Holds the left lifting motor of a 3D printer. Datum: middle of the upright's front face, level with the base's top; x outward, y forward, z up.

- Upright: 40 mm slotted profile, vertical slot at x 0, for M6.
- Base member: 40 mm profile running forward, x −60 to −20, top at z 0, slot at x −40, for M6.
- Motor: NEMA 17, shaft up, axis at x 2, y 64, front face at z 24. Pilot 22 mm, M3 on a 31 mm square. Its face may reach 80 °C.
- A 19 mm coupler turns on that axis from z 38 up.
- Guide rail on the upright: 15 mm wide, from z 45 up.
- The beam's carrier comes down to z 88 and must land on something solid at x 10 to 35, y 24 to 30.
- Worst load: 330 N along the screw, either way.
- One needed a year.

At 80 °C PETG would creep, so this is ASA, printed on the face that meets the upright.

The motor hangs under a 6 mm plate, 73 mm wide and reaching 88 mm forward. A 13 mm rib under the plate's inner side rests on the base member for 35 mm, which shortens the overhang to the motor's axis to 29 mm. With 330 N on the screw, plate and rib see less than 8 MPa at the upright, taken as solid. That pull is across the layers, so it has to be low.

One M6 screw goes into the upright and one into the base member, so the bracket also ties the two together.

A post of 25 × 32 mm rises from the plate to z 88, where the carrier lands. It starts at x 10, which leaves 2.5 mm beside the rail. When the motor drives the carrier down on it, the force closes within the bracket. The pilot's hole is 22.4 mm.

CAD program (build123d, mm):

```python
"""Z motor bracket left. The origin is the brief's datum, but the axes are turned half round z: outward is -x and forward is -y."""

from functools import cache
from build123d import *

PROFILE = 40
HALF = PROFILE / 2
FOOT_H = 5
GRIP = 5  # every fitting is this thick under its slot screws
BASE_Z = FOOT_H + GRIP
BASE_TOP = BASE_Z + PROFILE
CLEAR = {2: 2.4, 3: 3.4, 4: 4.5, 5: 5.5, 6: 6.6, 8: 9, 10: 10.6}  # clearance holes
HGW15 = (47, 24, 40, 30, 38, 5, 9)
NEMA17 = (42.3, 40, 4.5, 31, 22, 5, 26)
SCREW_AT = (2, -64)  # the lead screw, from the middle of its upright's front face
Z_MOTOR_Z = 74
Z_PLATE_T = 6
Z_RANGE = (-10, 392)
Z_FIXINGS = {"wall": -10, "foot": (-40, -14)}
BEAM_Z = 193
CARRIER_T = 6
CARRIER_X = (-26, 35)
CARRIER_Z = (-45, 67)
CARRIER_BACK = -HGW15[1]
CARRIER_FACE = CARRIER_BACK - CARRIER_T
ADD = Mode.ADD
CUT = Mode.SUBTRACT


def about(size, middle=0):
    return middle - size / 2, middle + size / 2


def corners(a, b, middle=(0, 0)):
    return [(u, v) for u in about(a, middle[0]) for v in about(b, middle[1])]


def across(axis, span):
    """The sketch plane for a feature that runs along an axis between two limits; its coordinates are the other two, in x, y, z order."""
    return {"x": Plane.YZ.offset(min(span)), "y": Plane.XZ.offset(-max(span)), "z": Plane.XY.offset(min(span))}[axis]


def pad(axis, outline, span, mode=ADD, r=0):
    """An outline, with corners rounded by r, extruded along an axis."""
    plane = across(axis, span)
    with BuildSketch(plane) as sketch:
        Polygon(*outline, align=None)
        if r:
            fillet(sketch.vertices(), r)
    extrude(sketch.sketch, abs(span[1] - span[0]), dir=plane.z_dir, mode=mode)


def block(x, y, z, mode=ADD, r=0, axis="z"):
    """A box between limits, with the edges along one axis rounded by r."""
    u, v, span = {"x": (y, z, x), "y": (x, z, y), "z": (x, y, z)}[axis]
    pad(axis, [(u[0], v[0]), (u[1], v[0]), (u[1], v[1]), (u[0], v[1])], span, mode, r)


def rounds(axis, centres, d, span, mode=ADD):
    plane = across(axis, span)
    with BuildSketch(plane) as sketch:
        with Locations(*centres):
            Circle(d / 2)
    extrude(sketch.sketch, abs(span[1] - span[0]), dir=plane.z_dir, mode=mode)


def holes(axis, centres, d, span):
    rounds(axis, centres, d, span, CUT)


def left_hand(piece):
    with BuildPart() as p:
        mirror(piece, about=Plane.YZ)
    return p.part


@cache
def make_z_motor_bracket_right():
    """Hangs the Z motor and ties the upright to the side member; the origin is on the upright's front face, level with the base top."""
    under, top = Z_MOTOR_Z - BASE_TOP, Z_MOTOR_Z + Z_PLATE_T - BASE_TOP
    inner, outer, front, toe, rest = -33, 40, -88, -58, BEAM_Z + CARRIER_Z[0] + Z_RANGE[0] - BASE_TOP
    with BuildPart() as p:
        block((inner, outer), (front, 0), (under, top))
        block((0.5 - HALF, HALF), (-GRIP, 0), (-24, under))
        pad("x", [(0, 0), (-35, 0), (front + 4, under), (0, under)], (inner, -HALF))
        block((toe, -HALF), (-28, 0), (0, GRIP))
        pad("y", [(toe, GRIP), (-HALF, GRIP), (-HALF, 0), (0, 0), (0, top), (inner, top)], (-GRIP, 0))
        block((10, CARRIER_X[1]), (CARRIER_FACE - 2, 0), (top, rest))  # the carrier lands on this post
        holes("z", [SCREW_AT], NEMA17[4] + 0.4, (under, top))
        holes("z", corners(NEMA17[3], NEMA17[3], SCREW_AT), CLEAR[3], (under, top))
        holes("y", [(0, Z_FIXINGS["wall"])], CLEAR[6], (-GRIP, 0))
        holes("z", [Z_FIXINGS["foot"]], CLEAR[6], (0, GRIP))
    return p.part


@cache
def make_z_motor_bracket_left():
    return left_hand(make_z_motor_bracket_right())


result = make_z_motor_bracket_left()
```
